We need the winding for a round electromagnetic chuck that holds steel work on a grinder.

The chuck's steel body has ten ring grooves, open at the bottom. Their mean radii start at 73.95 mm and step by 47.7 mm. Each is 18 mm wide, and its roof is 78.5 mm above the body's lower face. A radial slot 24 mm wide joins all ten grooves. Keep the lowest 10 mm free for the leads and the cover.

The steel between neighbouring grooves must become north and south by turns. The supply is 230 V DC, limited to 5 A. The winding will be potted in resin; the chuck turns, is flooded with coolant outside, and may stay magnetised for a whole shift. Build 25 sets a year.

Ten coils in series share one current, so no coil can be weaker than the next. I wind them from one length of enamelled copper wire, each against its neighbour's sense, which makes the poles alternate. There are no joints between the coils to fail inside the resin.

Two millimetres on each side and at the roof are left for tape, liner and resin. Each coil is therefore 14 mm wide and 64.5 mm high, and starts 12 mm above the lower face.

One turn in each of the ten grooves adds up to 18.1 m. About 230 turns a coil of 1.6 mm² wire give 230 × 18.1 × 0.0175 / 1.6 = 46 ohm, which is 5 A at 230 V when cold. The copper takes 370 of the 903 mm² section.

The wire crosses from coil to coil in a sleeve, 4 mm square, at the top of the radial slot. Formers that collapse suit this number of sets.

The model, in OpenSCAD:

```openscad
// Chuck winding. Ten coils from one length of wire, each wound against its neighbours, so that the cores between them are north and south by turns
// Heights count from the grinder's floor: the chuck body's lower face is at Z = 870. The radial slot runs toward +Y.

$fn = 128;

CHUCK_Z = 970;
CHUCK_JOINT_Z = 870;
POLE_FIRST = 66;
POLE_PITCH = 15.9;
POLE_DEEP = 20;
// the chuck's working face is divided into steel rings, POLE_PITCH apart; of every three, two stand on a core and one lies over a coil
COILS = 10;
COIL_SPAN = 3;
COIL_W = 18;
POLE_WEB = 1.5;
INSULATION = 2;
COIL_ROOF_Z = CHUCK_Z - POLE_DEEP - POLE_WEB;
COIL_Z = [CHUCK_JOINT_Z + 12, COIL_ROOF_Z - INSULATION];

function both(half, middle = 0) = [middle - half, middle + half];
function inset(span, by) = [span[0] + by, span[1] - by];

module block(xs, ys, zs) {
    translate([xs[0], ys[0], zs[0]])
        cube([xs[1] - xs[0], ys[1] - ys[0], zs[1] - zs[0]]);
}

module ring(radii) {
    difference() {
        circle(r = radii[1]);
        circle(r = radii[0]);
    }
}

COIL_GROOVES = [for (k = [0 : COILS - 1]) both(COIL_W / 2, POLE_FIRST + (COIL_SPAN * k + 0.5) * POLE_PITCH)];
LEAD_SLOT_Y = [COIL_GROOVES[0][0] + 1, COIL_GROOVES[COILS - 1][1] - 1];
CROSSOVER = 4;

union() {
    translate([0, 0, COIL_Z[0]])
        linear_extrude(height = COIL_Z[1] - COIL_Z[0])
            for (span = COIL_GROOVES)
                ring(inset(span, INSULATION));
    // the sleeved wire crosses over along the radial slot
    block(both(CROSSOVER / 2), inset(LEAD_SLOT_Y, COIL_W / 2), [COIL_Z[1] - CROSSOVER, COIL_Z[1]]);
}
```
